Design the seat for one plain bearing of a breaker's main shaft.

- Four of them stand in one line, on plates 200 mm apart, inside a welded steel tank. The 30 mm shaft must turn freely in all four once the tank is finished.
- Datum: the face of the upright steel plate that carries the housing. The plate is 6 mm thick, with a hole of Ø44.2 on the shaft's axis.
- Bearing: a wrapped bush, 34 mm outside and 20 mm long, pressed in from the free side. It occupies 0 to 20 mm in front of the datum.
- An insulating sheet lies against the plate, with a hole of Ø66 round the axis.
- Load: up to 4.5 kN across the shaft, with shocks at each of 10,000 operations; the shaft swings 22°.
- Dry air, -40 to +40 °C.
- 3,200 a year.

The hard demand is the common line, since welding pulls any finished bore out of place. So the ring is turned with its bore undersized, welded into its plate, and bored to 34 mm together with the other three. Mild steel S235 welds without trouble. The load is light for it: 4,500 N on 30 × 20 mm of bush is 7.5 MPa.

A spigot of Ø44 fills the plate's hole and sets the ring roughly on the axis. The body is Ø50, which gives a 3 mm shoulder to sit on the plate and leaves 8 mm of wall round the bush. It also leaves 8 mm all round to the insulating sheet.

The body is 20 mm long, as the bush is. A 0.8 mm lead-in at its mouth guides the bush as it is pressed in, and is turned before welding. The outer edges get 0.3 mm chamfers.

The model, in FreeCAD:

```python
"""Bearing housing. Welded into its bearer; all four are then bored in one line."""

import FreeCAD as App
import Part
from FreeCAD import Vector

EDGE = 0.3  # chamfer on the outer edge at each end
LEAD_IN = 0.8  # chamfer at the mouth of the bush's seat
MAIN_D = 30
BEARER_T = 6
HOUSING_D = 50
HOUSING_L = 20
HOUSING_SPIGOT = 44
HOUSING_BORE = MAIN_D + 4


def half_section(points):
    """A face through (radius, z), to revolve about z."""
    corners = [Vector(r, 0, z) for r, z in points]
    return Part.Face(Part.makePolygon(corners + corners[:1]))


def weld_boss_points(plate, rim, length, seat, stock):
    """From the spigot in the plate, round the outside, to the foot of the seat's lead-in, which is turned before welding."""
    spigot = HOUSING_SPIGOT / 2
    return [(spigot - EDGE, -plate), (spigot, EDGE - plate), (spigot, 0), (rim, 0), (rim, length - EDGE), (rim - EDGE, length), (seat + LEAD_IN, length),
            (seat - stock, length - LEAD_IN - stock)]


def bearing_housing_section(stock=0):
    """The stock is left on the bush's seat."""
    return half_section([(HOUSING_BORE / 2 - stock, -BEARER_T), *weld_boss_points(BEARER_T, HOUSING_D / 2, HOUSING_L, HOUSING_BORE / 2, stock)])


housing = bearing_housing_section().revolve(Vector(0, 0, 0), Vector(0, 0, 1), 360)

result = housing
Part.show(result)
```
